The installer has to see which wire colour goes in which slot while punching down a network jack. Each side of the jack needs its own marking for the four wires of that row, so there are two per jack and 2,000,000 a year.

The place for it is the jack's flat side, 17.8 mm long and 9.9 mm high. A flush seam between two plastic pieces runs along it, 8.8 mm above the lower edge, and an opening of 2.8 x 2.2 mm for a snap hook lies near the rear end. Neighbouring jacks leave about 1 mm free on each side. The marking is handled during wiring, then stays indoors at -10 to 60 °C.

Several colours need printing, and a printed film does that without a second colour in the mould. I use self-adhesive PET, 0.1 thick, which hardly touches the 1 mm beside the jack.

At 17.6 x 9.5 it fills nearly all of the flat side, so the colour fields are as large as they can be. It also covers the hook's opening and bridges the seam. The corners are rounded to 0.5 so that fingers don't lift them. It is a plain outline, cut on a steel-rule die.

The model, in OpenSCAD:

```openscad
// Label.

$fn = 96;

label_l = 17.6;
label_h = 9.5;
label_t = 0.1;
label_r = 0.5;

linear_extrude(label_t)
    offset(r = label_r)
        square([label_h - 2 * label_r, label_l - 2 * label_r], center = true);
```
